Each end frame of our equipment stand has a rear upright, and a stiff rear frame is screwed to it so that the stand cannot sway sideways. Design this upright, as one part for both ends.

It joins a top and a bottom rail of 40 mm square tube. The end frame is 560 mm high outside, and its corners must be flush and closed. The rear frame's post is a 40 mm tube that lies along the inner side face. It is held by two M8 screws, 180 above and 180 below mid-height, on the centreline, driven from the post's side. The upright must hold the threads, though it is closed when they are needed.

Loads: 1,120 N down, and 155 N sideways at the top when the bench stands on a 10° slope. 1,200 a year, for indoor use.

The rails fix the outside at 40 mm square, which leaves the wall, the joint and the threads to settle. A 1.5 mm wall in S235 is enough: even if the leg stood as a free post, 155 x 560 / 2,750 = 32 MPa, and the 1,120 N adds 5.

It is sawn from stock tube with a mitre at each end, 560 over the long side. The mitres close both tubes at the corner and give the weld a full run.

A 1.5 wall is too thin to tap for M8, so the inner side has two 11 mm holes for rivet nuts, which can be set from outside after welding and coating. The holes sit evenly about the middle and the mitres mirror each other. Turned end for end, the same leg therefore fits the other side of the stand.

The part in CadQuery (millimetres):

```python
"""Rear leg, drawn lying along X: mid-height is at the origin, the inner side face is down (-Z) and the back is at -Y."""

import cadquery as cq

BASE = 665
TUBE, TUBE_WALL, TUBE_R = 40, 1.5, 3
STAND_Z = 105
LEG = BASE - STAND_Z
POST_BOLT = 180
RIVET = 11
SIDES = (1, -1)  # either way from mid-height


def rounded_bar(size, radius, half_length):
    return (
        cq.Workplane("YZ")
        .rect(size, size)
        .extrude(half_length, both=True)
        .edges("|X")
        .fillet(radius)
    )


length = LEG
drilled = [(s * POST_BOLT, 0) for s in SIDES]

# square tube, with spare length for the mitres
stock = length / 2 + TUBE
bar = rounded_bar(TUBE, TUBE_R, stock).cut(
    rounded_bar(TUBE - 2 * TUBE_WALL, TUBE_R - TUBE_WALL, stock)
)

# 45 degree mitres, longest on the -Y side
middle = (length - TUBE) / 2
mitred = (
    cq.Workplane("XY")
    .polyline(
        [
            (-middle - TUBE, -TUBE),
            (middle + TUBE, -TUBE),
            (middle - TUBE, TUBE),
            (-middle + TUBE, TUBE),
        ]
    )
    .close()
    .extrude(TUBE, both=True)
)
bar = bar.intersect(mitred)

# rivet holes through the bottom wall only
holes = (
    cq.Workplane("XY", origin=(0, 0, -TUBE / 2))
    .pushPoints(drilled)
    .circle(RIVET / 2)
    .extrude(4)
)

result = bar.cut(holes)
```
